Between the centre of a car's rear axle and the right wheel's bearing, something must carry the weight and lead oil to the bearing. Distances are from the car's middle, along the axle line.

- The centre's round neck has a 76.4 mm bore and its mouth at 292 mm. Inside, walls 76.4 mm apart can be welded to at 175 mm.
- The bearing's housing has a register 77.1 mm across and 4 mm deep, with its floor at 662.5 mm. It is shifted into line before it is welded on.
- A drive shaft up to 40 mm thick turns inside, with a 54 mm collar on it at the outer end.
- Bending at the neck: 3,660 N m. Twist from the suspension arm: 1,700 N m.
- Suspension brackets are welded to the outside.
- 1,500 a year.

A stock diameter does this job with one saw cut at each end: S355 tube, 76.1 x 4.8 mm, 487.5 mm long. It weighs little for its strength and takes the brackets' welds.

The section modulus is 18,040 mm³, so 3,660 N m gives 203 MPa against a yield of 355. The twist gives 1,700,000 / 36,080 = 47 MPa.

The outside diameter leaves 0.15 mm a side in the neck, close enough to weld. In the bearing housing's register it leaves 0.5 mm a side, which is the room for lining that housing up. The 66.5 mm bore clears the shaft's collar by 6 mm and leaves an open way for oil. The inner end reaches the weld at 175 mm, so the centre holds the tube at two places 117 mm apart.

The model, in OpenSCAD:

```openscad
// Right tube. z = 0 is its inner end, 175 mm from the car's middle, and +z runs out to the wheel.

$fn = 96;

flange_x = 762; // 60 inch over the wheel faces
brake_space = 63.5;
tube_d = 76.1; // the stock size next to 3 inch
tube_wall = 4.8;
tube_r = tube_d / 2;
tube_start = 175; // the inner end is welded to the centre's front and rear walls, so two welds share the bending
end_x = flange_x - brake_space;
end_l = 40;
tube_seat_l = 4;
tube_l = end_x - end_l + tube_seat_l - tube_start;

linear_extrude(tube_l)
    difference() {
        circle(r = tube_r);
        circle(r = tube_r - tube_wall);
    }
```
